Design the hand-turned ring that screws a tube-carrying insert down on to a GL45 glass bottle. It must spin freely on the insert and stay attached to it.

Take the top face of the insert's flange as datum; the flange is 41.5 mm across. Above it rises a 33.5 mm journal, 2.3 mm long, ending at a retaining ring that reaches at least 17.3 mm from the axis. Your part runs between flange and ring. When closed, the glass lip is 3.7 mm below the datum and the bottle's shoulder 27.7 mm below; stay clear of the shoulder. The neck has a DIN 168 GL45 thread, 44.7 mm over its crests, pitch 4 mm.

Closing takes 2.5 N m by bare hand and pushes the flange down with 300 N. Keep within 60 mm across. It stays dry in use but is steamed at 121 °C, slack on the neck. Yearly need: 10,000, at low unit cost.

At 10,000 a year, with a coarse inside thread, moulding in polypropylene on an unscrewing core is the cheap route, and PP stands the steam.

The 2 mm ceiling leaves 0.3 mm of end play under the ring, and its 34 mm opening gives 0.25 mm a side on the journal. Under 300 N it bends at about 9 MPa beside the inner corner's 1 mm round.

The thread is 45.3 mm across with a ridge 1.36 mm high, overlapping the neck's by 1.06 mm a side. It rises out of the wall near the mouth and runs on into the ceiling, so the core can screw out. Twelve shallow pockets in the rim hold the part against that turning.

Outside, 54 mm keeps the wall behind the thread below 4.5 mm. Thirty-six flutes, 0.6 mm deep, give grip and follow the 3° draft; a smooth band runs round the mouth. The rim ends 23 mm below the datum, 4.7 mm clear of the shoulder.

CAD program (CadQuery, mm):

```python
"""Collar. Screws on to the bottle; its ceiling presses the insert's flange.

z runs from its rim to its top; the flange's top face, the brief's datum, is at z = 23.
"""

import math
import cadquery as cq

COLLAR_D, COLLAR_H, COLLAR_DRAFT = 54, 25, 3
RIM_FLAT_D, RIM_BEVEL, RIM_ROUND, TOP_ROUND, MOUTH_CHAMFER = 51, 0.2, 0.4, 1.2, 0.3
CEILING_T, CEILING_ROUND, OPENING_D = 2, 1, 34
GL_D, GL_PITCH, GL_FLANK, GL_DEPTH, GL_CREST_R = 45.3, 4, 30, 1.36, 1  # GL45 cap thread, DIN 168: ridge 1.36 x 2.7
GL_START_Z, GL_START_ANGLE, GL_RUN_IN, GL_SUNK = 2.8, 148, 8.5, 0.2
GL_TURNS = 6  # the ridge runs on into the ceiling, so that the mould's core screws out freely
BAND_H, BAND_STEP, FLUTES, FLUTE_R, FLUTE_DEPTH = 5.5, 0.5, 36, 4, 0.6
POCKETS, POCKET_CIRCLE, POCKET_L, POCKET_W, POCKET_DEPTH, POCKET_DRAFT = 12, 48.5, 4, 1.7, 1.2, 3


def tan(degrees):
    return math.tan(math.radians(degrees))


CEILING_Z = COLLAR_H - CEILING_T


def make_ring(points, rounds):
    """A profile revolved about Z, with a radius at each of the given corners."""
    profile = cq.Sketch().polygon([*points, points[0]])
    for corner, radius in rounds:
        profile = profile.vertices(cq.selectors.NearestToPointSelector((*corner, 0))).fillet(radius).reset()
    return cq.Workplane("XZ").placeSketch(profile).revolve(360, (0, 0, 0), (0, 1, 0))


def make_collar_shell():
    """The collar with a plain bore at its thread's major diameter."""
    rim, bore = COLLAR_D / 2, GL_D / 2
    grip, top = (rim - BAND_STEP - z * tan(COLLAR_DRAFT) for z in (BAND_H, COLLAR_H))
    wall = make_ring(
        [(bore, BAND_H), (grip, BAND_H), (top, COLLAR_H), (OPENING_D / 2, COLLAR_H), (OPENING_D / 2, CEILING_Z), (bore, CEILING_Z)],
        [((top, COLLAR_H), TOP_ROUND), ((bore, CEILING_Z), CEILING_ROUND)],
    )
    # Grip flutes, from the band to the top
    flute = cq.Workplane("XY").circle(FLUTE_R).extrude(COLLAR_H + BAND_H).rotate((0, 0, 0), (0, 1, 0), -COLLAR_DRAFT).val()
    flutes = (
        cq.Workplane("XY")
        .polarArray(rim - BAND_STEP - FLUTE_DEPTH + FLUTE_R, 0, 360, FLUTES)
        .eachpoint(lambda loc: flute.moved(loc), True)
    )
    # Smooth band at the mouth, proud of the flutes; its rim falls away outside the pockets
    band = make_ring(
        [(bore + MOUTH_CHAMFER, 0), (RIM_FLAT_D / 2, 0), (rim, RIM_BEVEL), (grip + BAND_STEP, BAND_H), (bore, BAND_H), (bore, MOUTH_CHAMFER)],
        [((rim, RIM_BEVEL), RIM_ROUND), ((grip + BAND_STEP, BAND_H), RIM_ROUND)],
    )
    # Pockets that keep the collar from turning with the mould's core
    pockets = (
        cq.Workplane("XY")
        .polarArray(POCKET_CIRCLE / 2, 0, 360, POCKETS)
        .rect(POCKET_W, POCKET_L)
        .extrude(POCKET_DEPTH, taper=POCKET_DRAFT)
    )
    return wall.cut(flutes).union(band).cut(pockets)


apex = GL_DEPTH - GL_CREST_R + GL_CREST_R / math.sin(math.radians(GL_FLANK))  # where the thread's flanks would meet
foot = (apex + GL_SUNK) * tan(GL_FLANK)
# where the crest's arc meets the flanks
crest_x = GL_CREST_R * (1 - math.sin(math.radians(GL_FLANK))) - GL_DEPTH
crest_z = GL_CREST_R * math.cos(math.radians(GL_FLANK))
ridge = (
    cq.Workplane("XZ", origin=(GL_D / 2, 0, 0))
    .moveTo(GL_SUNK, foot)
    .lineTo(crest_x, crest_z)
    .threePointArc((-GL_DEPTH, 0), (crest_x, -crest_z))
    .lineTo(GL_SUNK, -foot)
    .close()
    .val()
)
helix = cq.Wire.makeHelix(GL_PITCH, GL_PITCH, GL_D / 2)
turn = cq.Solid.sweep(ridge, [], helix, True, True)
run_in = cq.Solid.extrudeLinear(ridge, [], helix.tangentAt(0) * -GL_RUN_IN)

collar = make_collar_shell()
# Round thread, turn by turn; it rises out of the wall and ends in the ceiling
for n, stretch in [(0, run_in), *enumerate([turn] * GL_TURNS)]:
    place = cq.Location(cq.Vector(0, 0, GL_START_Z + n * GL_PITCH), cq.Vector(0, 0, 1), GL_START_ANGLE)
    collar = collar.union(stretch.moved(place))
above = cq.Workplane("XY", origin=(0, 0, COLLAR_H)).box(2 * COLLAR_D, 2 * COLLAR_D, COLLAR_H, centered=(True, True, False))

result = collar.cut(above)
```
